- Quietens the exhaust of three air ejectors inside an aluminium bar.
- Room: 72 × 25 mm, corners R8, within 0.45 mm per wall. From the open end, 304 mm are free before the first screw head.
- The ejectors blow along the room from its far end: three outlets, 11 mm across, at 23 mm pitch on the middle plane.
- The end cover, fitted afterwards, has two exhaust slots.
- Flow: up to 1400 l/min, with cardboard dust in it. It must not choke the ejectors or be blown about.
- It goes in by hand from the open end and is replaced when clogged.
- 100 a year.

Air that had to pass through foam would lose pressure, and more as dust filled the pores. So the silencer is a sleeve: open-cell foam lines the walls and soaks up the noise, while the air runs down a free way in the middle.

That way is 62 × 14 mm with round ends. It takes in all three outlets, which span 57 mm, and carries 1400 l/min at 23.3 l/s / 826 mm² = 28 m/s.

The outside is 0.6 mm larger than the room on every side. Even where a wall lies 0.45 mm too far out, the foam still grips, so it needs no glue and pulls out by hand.

The section is constant, so it is bought as a profile and cut to 300 mm. That leaves 4 mm to the screw heads.

The model, in CadQuery:

```python
"""Silencer. Open-cell foam sleeve that lines the exhaust room."""

import cadquery as cq

ROOM_W = 72
ROOM_H = 25
ROOM_R = 8
SILENCER_L, SILENCER_GRIP, SILENCER_WAY_W, SILENCER_WAY_H = 300, 0.6, 62, 14


def room_section(x, grow=0.0):
    """The outline of the bar's middle room, across X."""
    section = (
        cq.Sketch()
        .rect(ROOM_W + 2 * grow, ROOM_H + 2 * grow)
        .vertices()
        .fillet(ROOM_R + grow)
    )
    return cq.Workplane("YZ", origin=(x, 0, 0)).placeSketch(section)


way = cq.Workplane("YZ").slot2D(SILENCER_WAY_W, SILENCER_WAY_H).extrude(SILENCER_L)
sleeve = room_section(0, SILENCER_GRIP).extrude(SILENCER_L).cut(way)

result = sleeve
```
